- 240 a year, four under each welding machine.
- Joins a bought castor to the underside of the frame, a 60 mm square tube with 4 mm walls and 8 mm corner radii.
- Datum: the tube's centre line, above the castor's centre.
- Castor: flange 68 mm across the tube and 78 mm along it, 4 mm thick; four holes for M6 x 16 screws, 50 mm apart across and 60 mm along.
- On the outer side, the cabinet's side sheet stands 43.5 mm from the centre line and is to be tied to this piece.
- Load: the machine weighs up to 600 kg. On an uneven floor two diagonal castors can carry nearly all of it, about 3,000 N each.
- It is rolled only for moving; indoor floor.

The castor's holes lie 25 mm off the centre line, right under the tube's side walls and rounded corners, so the tube itself cannot take the screws. A plate welded below it can.

It is 87 mm across, so its outer edge meets the side sheet at 43.5 mm and can be welded there too. Along the tube it is 84 mm, 3 mm more than the castor's flange at each end.

Thickness is 16 mm. The screws pass 4 mm of flange and go 12 mm into the plate, twice their diameter, without touching the tube above. The four M6 threads run right through and are cut before welding, while the plate is still open on both sides.

S235 welds readily to the frame, and the flat outline is simply laser-cut. Tumbling takes off the sharp edges before coating.

The model, in FreeCAD:

```python
"""Castor plate. The origin is the middle of its underside, 46 mm below the tube's centre line; x runs across the tube, y along it and z up."""

import FreeCAD as App
import Part
from FreeCAD import Vector

SIDES = (-1, 1)
DECK_W = 1400
FRAME_X = 655
SOLE_T = 16
CASTOR_PLATE_L = 84
CASTOR_HOLES = (50, 60)
SKIN = 1.5
SIDE_X = DECK_W / 2


def four(pitch, other):
    """The corners of a rectangular hole pattern."""
    return [(u * pitch / 2, v * other / 2) for u in SIDES for v in SIDES]


def sole(length):
    width = 2 * (SIDE_X - SKIN - FRAME_X)
    block = Part.makeBox(width, length, SOLE_T, Vector(-width / 2, -length / 2, 0))
    upright = [e for e in block.Edges if abs(e.BoundBox.ZLength - SOLE_T) < 0.01]
    return block.makeFillet(3, upright)


def tap(points, m, depth):
    return [Part.makeCylinder(m / 2, depth, Vector(x, y, SOLE_T - depth)) for x, y in points]


plate = sole(CASTOR_PLATE_L)
plate = plate.cut(tap(four(*CASTOR_HOLES), 6, SOLE_T))

result = plate
Part.show(result)
```
